- Needed: a fingertip holder for index, middle and ring finger of a powered hand orthosis, 300 a year.
- It must move the fingertip both ways, yet let the skin touch what is grasped.
- Fingertip: 13.2 mm across, 20 mm from the end joint to the tip.
- Datum: the end joint's axis, on the finger's centre line; x to the tip, y to the little finger, z out of the back.
- Joint: a pivot sleeve with a 6 mm knurled seat, 2.4 mm long, and an 8 mm flange on the finger's side. It carries a side link that starts at y 11.45. The link's web has its lower edge at z −3 and must stop the bend at 48°.
- Drive: a pack of six steel leaves, 6 × 0.6 mm in all, arrives along the back at z 8.4. It has a 3 mm hole 4 mm from its front edge, and pushes or pulls with about 40 N, which is what friction should leave of the drive's 75 N. It is slid in from behind, after the shells are joined. Only its lowest leaf, 0.1 mm thick, carries the force; the other five slide on that one and stiffen it.
- Middle shell: beside the leaves its front end is notched for a tab of this part, back to x −2.8, from y 4.9 to 7.1 and from z 3.6 up.

Pushing needs no catch: the leaves butt on the end of their slot, at x 14.5. Pulling needs a catch that closes by itself, as nobody can reach in there. I cut a tongue free in the slot's floor, 4 mm wide and 1.5 mm thick, with a 2.7 mm peg near its end. The peg's rear is a ramp, so the leaves ride over it and their holes snap on. A pull bends the tongue up into the leaves, which keeps them hooked. The pull compresses it by 40 / 6 = 7 MPa and, acting 1.05 mm above its middle, bends it with about 28 MPa. Together that is 35 against 48, so the tongue stands about 55 N. If friction takes less than I expect, the opening force must be limited to that; I'll test it.

One leaf alone is too thin for the plastic, though. The lowest leaf's edge would bear on the peg with 40 / (0.1 × 2.7) = 148 MPa, and a push would put 40 / (0.1 × 6) = 67 MPa on the slot's end, both over 48. So I'm asking the leaves' designer to spot-weld all six together, edges flush, in the 2.5 mm between their holes and their front edge, so that all of them bear: that gives 25 and 11 MPa. The welds must carry five sixths of the pull, 33 N. The pull then acts at the pack's middle, 1.05 mm above the tongue's. There a 3 mm wide tongue would stand only about 42 N, so I made it 4 mm.

Sintered PA12 is springy enough for such a tongue and makes it in one piece with the shell.

The cap is 1.2 mm thick at the sides. Below and toward −y it is open for the first 13.3 mm, so skin does the gripping, and the last 8.5 mm stay closed to hold the tip. The shell is 21.8 mm long, as its end wall takes 1.8 mm: in a 20 mm shell the hollow would end at x 18.2, 1.8 mm short of what the fingertip needs.

An ear takes the sleeve, pressed in from inside. Its nose meets the link's web at 48°. But the ear's rib still stands up to 2 mm into the hollow on the +y side, from x 9 to 12, and leaves the fingertip 11.2 of its 13.2 mm there. The model still has this lump: the hollow must be cut once more, after the ear is added, before this is made.

The part in CadQuery (millimetres):

```python
"""Tip shell."""

import cadquery as cq
from math import cos, radians, sin, tan

length, r = 21.8, 6.6  # the length is a 20 mm fingertip and 1.8 mm of wall
knuckle_r, flexion = 8.3, 48
SHELL, JOINT_GAP = 1.2, 0.4
WRAP = (-110, 138)  # angles between which a shell wraps the finger, over the little-finger side and the back; here only the second is used, for the window's upper edge
PAD_WINDOW = (310, 8.5)  # a fingertip is open below up to this angle and this far from its end, so that the skin grips
DIP_RELIEF = (24, 2.6)
STEP, STEP_FOOT = 2.4, 0.6  # beside the strip the shells' walls step past each other at the middle and end joints: how far, and from what share of their radius up
LEAF = 0.1
COVERS = 5  # welded to the driving leaf in front of the holes, so that all six bear on the peg
STRIP_LIFT = 1.8
STRIP_T = LEAF * (COVERS + 1)
SLOT_HALF, SLOT_PLAY, SLOT_MOUTH, LIP = 3.25, 0.5, 2.1, 1.3
LEAD_OUT = (8, 3)  # at a joint the slot's floor falls away, so that the pulled leaf is not kinked: radius, reach
LAND = 4.9  # half the width of a shell's back
TONGUE_ROOT, ANCHOR_X, STRIP_END = 3, 10.5, 14.5  # in a fingertip: the catch's root, its peg, and the wall that the strip butts on
TONGUE_HALF = 2
TONGUE_SLIT = 0.6
ANCHOR_PEG = (2.7, 0.75)
PIVOT = 6
PIVOT_FLANGE = 8
EAR = 2.9
EAR_R = 5.2
PIVOT_RIM = 0.5
WEB_HALF, NOSE = 3, (7.5, 3)  # the web that carries a side link; reach and thickness of the ear's nose, which meets it at full flexion


def polar(r, angle, centre=(0, 0)):
    return centre[0] + r * cos(radians(angle)), centre[1] + r * sin(radians(angle))


def sector(plane, r0, r1, a0, a1, centre=(0, 0)):
    middle = (a0 + a1) / 2
    return (
        cq.Workplane(plane)
        .moveTo(*polar(r0, a0, centre))
        .threePointArc(polar(r0, middle, centre), polar(r0, a1, centre))
        .lineTo(*polar(r1, a1, centre))
        .threePointArc(polar(r1, middle, centre), polar(r1, a0, centre))
        .close()
    )


PIVOT_SEAT = EAR - PIVOT_RIM


def dome(r, length, nose, z=0):
    """A cylinder along x with a rounded nose."""
    return (
        cq.Workplane("XY", origin=(0, 0, z))
        .moveTo(-20, 0)
        .lineTo(length, 0)
        .ellipseArc(nose, r, 0, 90)
        .lineTo(-20, r)
        .close()
        .revolve(360, (0, 0, 0), (1, 0, 0))
    )


def thimble(length, r, shape):
    """A fingertip. The strip butts on the slot's end, and its hole snaps over a ramped peg on a tongue, which a pull bends further in."""
    floor, (d, high) = r + STRIP_LIFT - STRIP_T / 2, ANCHOR_PEG
    top, foot = r + STRIP_LIFT + SLOT_PLAY + LIP, polar(r + SHELL - 0.15, 45)
    back = (
        cq.Workplane("YZ")
        .polyline([foot, (LAND, top), (-LAND, top), (-foot[0], foot[1]), (0, 0)])
        .close()
        .extrude(length + 1)
    )
    part = (
        cq.Workplane("YZ")
        .circle(r + SHELL)
        .extrude(length + 1)
        .union(back)
        .intersect(dome(r + 3.4, length, 10.5, 1.2))
        .cut(dome(r, length - 1.8, 9))
    )

    # The shell's end at the joint, from the palm up to the back
    lean, setback = shape
    side = (
        cq.Workplane("XZ")
        .polyline([
            (JOINT_GAP + setback + 11 * tan(radians(lean)), -11),
            (JOINT_GAP + setback, 0),
            (JOINT_GAP, 4),
            (JOINT_GAP, 20),
            (length + 1, 20),
            (length + 1, -11),
        ])
        .close()
        .extrude(15, both=True)
    )
    part = part.intersect(side)

    # The strip's slot, its mouth and its lead-out
    slot = (
        cq.Workplane("XY", origin=(0, 0, floor))
        .box(STRIP_END, 2 * SLOT_HALF, STRIP_T / 2 + SLOT_PLAY, centered=(False, True, False))
    )
    mouth = (
        cq.Workplane("XY", origin=(0, 0, r + STRIP_LIFT))
        .box(STRIP_END, 2 * SLOT_MOUTH, 7, centered=(False, True, False))
    )
    radius, reach = LEAD_OUT
    lead_out = sector(
        "XZ", radius, radius + 1.8 * SLOT_PLAY, 90, 112, (reach, floor - radius)
    ).extrude(SLOT_HALF, both=True)
    part = part.cut(slot).cut(mouth).cut(lead_out)

    # The tongue and its ramped peg
    reach = ANCHOR_X + d / 2 + 0.2 - TONGUE_ROOT
    root = cq.Workplane("XY", origin=(TONGUE_ROOT, 0, floor - 3))
    tongue = root.box(reach, 2 * TONGUE_HALF, 3, centered=(False, True, False))
    slit = root.box(
        reach + TONGUE_SLIT, 2 * (TONGUE_HALF + TONGUE_SLIT), 3, centered=(False, True, False)
    ).cut(tongue)
    peg = cq.Workplane("XY", origin=(ANCHOR_X, 0, floor)).circle(d / 2).extrude(high)
    ramp = (
        cq.Workplane("XZ")
        .polyline([
            (ANCHOR_X - d / 2 - 0.2, floor),
            (ANCHOR_X + 0.6, floor + high),
            (ANCHOR_X - d / 2 - 0.2, floor + high),
        ])
        .close()
        .extrude(d / 2 + 0.1, both=True)
    )
    return part.cut(slit).union(peg).cut(ramp)


def add_ear(part, r, face, flexion):
    """At the shell's rear end: the boss that a pivot sleeve is pressed into from inside, its rib, and the nose that ends the flexion."""
    boss = cq.Workplane("XZ", origin=(0, face, 0)).circle(EAR_R).extrude(EAR + 0.4)
    rib = (
        cq.Workplane("XY", origin=(0, 0, 0.6))
        .polyline([(1, r - 2), (1, face), (5, face), (12, r + 0.3), (12, r - 2)])
        .close()
        .extrude(EAR_R - 1.4, both=True)
    )
    nose = (
        cq.Workplane("XY")
        .box(NOSE[0] + 1, PIVOT_SEAT - 0.4, NOSE[1], centered=False)
        .translate((-NOSE[0], face - PIVOT_SEAT + 0.4, -WEB_HALF - 0.1 - NOSE[1]))
        .rotate((0, 0, 0), (0, 1, 0), -flexion)
    )
    finger = cq.Workplane("YZ", origin=(-EAR_R, 0, 0)).circle(r - 0.01).extrude(EAR_R + 9)
    flange = (
        cq.Workplane("XZ", origin=(0, face - PIVOT_SEAT, 0))
        .circle((PIVOT_FLANGE + 0.4) / 2)
        .extrude(face - PIVOT_SEAT)
    )
    pivot = cq.Workplane("XZ", origin=(0, face, 0)).circle(PIVOT / 2).extrude(PIVOT_SEAT)
    return part.union(boss).union(rib).union(nose).cut(finger).cut(flange).cut(pivot)


def step_tab(r):
    """On a shell's rear end: the piece of its wall that reaches back past the joint."""
    corner = (
        cq.Workplane("XY")
        .box(STEP + EAR_R, r, r, centered=False)
        .translate((-STEP, LAND + JOINT_GAP, STEP_FOOT * r))
    )
    return (
        cq.Workplane("YZ", origin=(-STEP, 0, 0))
        .circle(r + SHELL + 0.1)
        .circle(r + 0.1)
        .extrude(STEP + EAR_R)
        .intersect(corner)
    )


window = sector("YZ", r - 2, r + 4, WRAP[1] + 8, PAD_WINDOW[0]).extrude(length - PAD_WINDOW[1])
part = thimble(length, r, DIP_RELIEF).cut(window)
part = add_ear(part, r, knuckle_r + EAR, flexion)

result = part.union(step_tab(r))
```
